- Pivot and clamp screw of a folding feeler gauge. Heights count from the rear plate's outer face.
- Rear plate, 0 to 0.91 mm: hexagonal hole 5.6 mm across flats, corners rounded 0.5 mm, with a 90-degree countersink to 6.6 mm on its inner face. The stud must stay there, unable to turn or push back, with the nut off.
- Nine leaves, 0.91 to 2.47 mm, turn in 4.8 mm holes. The thinnest is 0.038 mm and must not catch. Nothing may lift them off the plate.
- Front plate, 2.47 to 3.38 mm when locked, 0.14 mm higher when slack: 4.8 mm hole.
- Nut, M4 x 0.5: underside at 3.38 mm, 90-degree mouth 6 mm across, thread from 4.38 mm, blind floor at 9.98 mm.
- Loads: 380 N pull, 0.13 N m twist.
- Room behind the plate: 2 mm.
- Plates and leaves are stainless; oil and sweat.
- 20,000 a year.

Nickel silver suits a part that is spread cold and rubs on stainless: it needs no plating to crack, and it resists galling. The stud is cold headed, its thread is rolled, and its neck is staked into the plate.

The staked neck fills the hexagon, which stops it turning. Its lip fills the countersink and overhangs the flats by 0.44 mm, which stops it pushing back. It ends at 0.85 mm, 0.06 mm below the leaves. The 9 x 1.5 mm head takes the clamp force.

A smooth 4.6 mm shank runs up to 3.0 mm. That is inside the front plate both locked and slack, so no leaf reaches the thread. A cone of 30 degrees a side leads leaves onto the shank.

Full thread runs from 4.34 mm to a 0.3 mm chamfer at the 8.4 mm tip. About 3.7 mm engages the nut, and the tip stays 1.6 mm off its floor. At the thread root the pull gives 380 / 9.0 = 42 MPa.

The model, in CadQuery:

```python
"""Pivot stud. As staked: the neck fills the rear plate's hexagon and its countersink."""

from math import cos, radians, tan
import cadquery as cq

PIVOT_HOLE = 4.8
PLATE_T = 0.91  # hard-rolled strip, which springs back when the case is pinched or spread
STUD_HEAD_D = 9
STUD_HEAD_H = 1.5
STUD_HEAD_R = 0.5
PLAY = 0.2  # of the shank, and of the neck until it is staked, in their punched holes
KEY_AF = 5.6  # hexagon hole that keys the stud's neck in the rear plate
KEY_R = 0.5
SINK_D = 6.6  # countersink on the rear plate's inner face, into which the neck is spread
NECK_LENGTH = 0.85  # as staked: just under the face that the leaves lie on
SHANK_D = PIVOT_HOLE - PLAY
SHANK_LENGTH = 3  # ends inside the front plate, so the nut squeezes the stack
STUD_LENGTH = 8.4
THREAD_D = 4  # M4 x 0.5, ISO 261 fine
PITCH = 0.5
BLANK_D = 3.63  # what the thread is rolled up from: its pitch diameter in class 6g
LEAD_ANGLE = 30  # cone that leads the leaves from the thread onto the shank
LEAD_END = SHANK_LENGTH + (SHANK_D - BLANK_D) / 2 / tan(radians(LEAD_ANGLE))
THREAD_FROM = LEAD_END + PITCH
THREAD_CHAMFER = 0.3


def stud_body():
    """The stud without its neck: head, shank, lead-in cone, run-out and thread."""
    head_r, shank_r, thread_r = STUD_HEAD_D / 2, SHANK_D / 2, THREAD_D / 2
    return (
        cq.Workplane("XZ")
        .polyline([(0, -STUD_HEAD_H), (head_r, -STUD_HEAD_H), (head_r, 0), (shank_r, 0), (shank_r, SHANK_LENGTH),
                   (BLANK_D / 2, LEAD_END), (thread_r, THREAD_FROM), (thread_r, STUD_LENGTH), (0, STUD_LENGTH)])
        .close()
        .revolve(360, (0, 0, 0), (0, 1, 0))
        .faces("<Z").edges().fillet(STUD_HEAD_R)
        .faces(">Z").edges().chamfer(THREAD_CHAMFER)
    )


key = (
    cq.Workplane("XY")
    .polygon(6, KEY_AF / cos(radians(30)))
    .extrude(NECK_LENGTH)
    .edges("|Z").fillet(KEY_R)
)

root_r = SINK_D / 2 - PLATE_T
cone = (
    cq.Workplane("XZ")
    .polyline([(0, 0), (root_r, 0), (root_r + NECK_LENGTH, NECK_LENGTH), (0, NECK_LENGTH)])
    .close()
    .revolve(360, (0, 0, 0), (0, 1, 0))
)

result = stud_body().union(key).union(cone)
```
